The drive sprocket of a small tracked robot has two toothed discs, and this is the outboard one. Two per robot, 6,000 a year.

The track's hinge pins are 9.2 mm apart and lie on a circle of 20.67 mm radius round the sprocket, 14 to a turn. Round each pin is a knuckle of 1.65 mm radius, which the teeth push. The track leaves a 3 mm wide row for the teeth.

Three M3 screws on a 22.5 mm circle join the disc to the spacers of its partner. At the centre an M4 screw pulls it against the end of the drive coupling. Round that screw the coupling has a lug: the part of a 6.6 mm round spigot that lies more than 1.5 mm to one side of the axis, 1.5 mm high. The partner has a tooth in line with the screw hole opposite the lug.

Both rows of teeth must always stand in line, even when a pupil assembles them. Peak torque is 0.41 N m, or 20 N at the pins. Expect grit.

Three screws alone don't fix the teeth: 14 isn't divisible by 3, so a disc turned by one hole stands a third of a pitch out. The centre hole therefore has a D-shaped recess for the lug, with 0.1 mm of play, merged with a 4.3 mm screw hole. A tooth and a screw hole lie on the line opposite the recess, and the outline is symmetric about it, so the disc fits either way up.

It is 2 mm 5052-H32, to run in the 3 mm row, pierced and blanked in a progressive die and anodised.

The body's radius is 19 mm, where the knuckles come to rest: 20.67 - 1.65 = 19.02. The teeth reach 23 mm, 2.3 mm past the pins, and taper from 3.6 mm to a rounded tip so that they enter easily. If one tooth takes all 20 N, its root sees 20 x 1.67 = 33 N mm, about 8 MPa. Three windows between the screws save mass.

CAD program (build123d, mm):

```python
"""Outer toothed disc."""

from math import cos, radians, sin
from build123d import *

SHEET = 2
M3_HOLE = 3.2
M4_HOLE = 4.3
TEETH = 14
WHEEL_D = 38
SPROCKET_PCD, TIP_R, ROOT_R, TOOTH_ROOT, TOOTH_TIP = 22.5, 23, WHEEL_D / 2, 3.6, 1.5
WINDOW = [(9.7, 29), (14.8, 29), (16.3, 10)]  # corners of half a window: radius, angle
LUG_D = 6.6
LUG_FLAT = 1.5
LUG_PLAY = 0.1


def polar(r, angle):
    return r * cos(radians(angle)), r * sin(radians(angle))


def toothed_blank():
    """A toothed disc without its centre hole. A screw and a tooth lie on +x, so it fits either way up."""
    with BuildSketch() as tooth:
        foot = ROOT_R - 0.1
        Polygon((foot, -TOOTH_ROOT / 2), (TIP_R, -TOOTH_TIP / 2), (TIP_R, TOOTH_TIP / 2), (foot, TOOTH_ROOT / 2), align=None)
        fillet(tooth.vertices().group_by(Axis.X)[-1], 0.8)
    with BuildSketch() as window:
        Polygon(*[polar(r, -a) for r, a in WINDOW], *[polar(r, a) for r, a in reversed(WINDOW)], align=None)
        Circle(WINDOW[0][0], mode=Mode.SUBTRACT)
        fillet(window.vertices(), 1)
    with BuildSketch() as s:
        Circle(ROOT_R)
        with PolarLocations(0, TEETH):
            add(tooth.sketch)
        with PolarLocations(0, 3, -60):
            add(window.sketch, mode=Mode.SUBTRACT)
        with PolarLocations(SPROCKET_PCD / 2, 3):
            Circle(M3_HOLE / 2, mode=Mode.SUBTRACT)
    return s.sketch


blank = toothed_blank()
with BuildPart() as p:
    extrude(blank, amount=SHEET)
    with BuildSketch():  # takes the coupling's lug, so that the two rows of teeth can only stand in line
        Circle(LUG_D / 2 + LUG_PLAY)
        with Locations((LUG_PLAY - LUG_FLAT, 0)):
            Rectangle(LUG_D, 2 * LUG_D, align=(Align.MIN, Align.CENTER), mode=Mode.SUBTRACT)
        Circle(M4_HOLE / 2)
    extrude(amount=SHEET, mode=Mode.SUBTRACT)

result = p.part
```
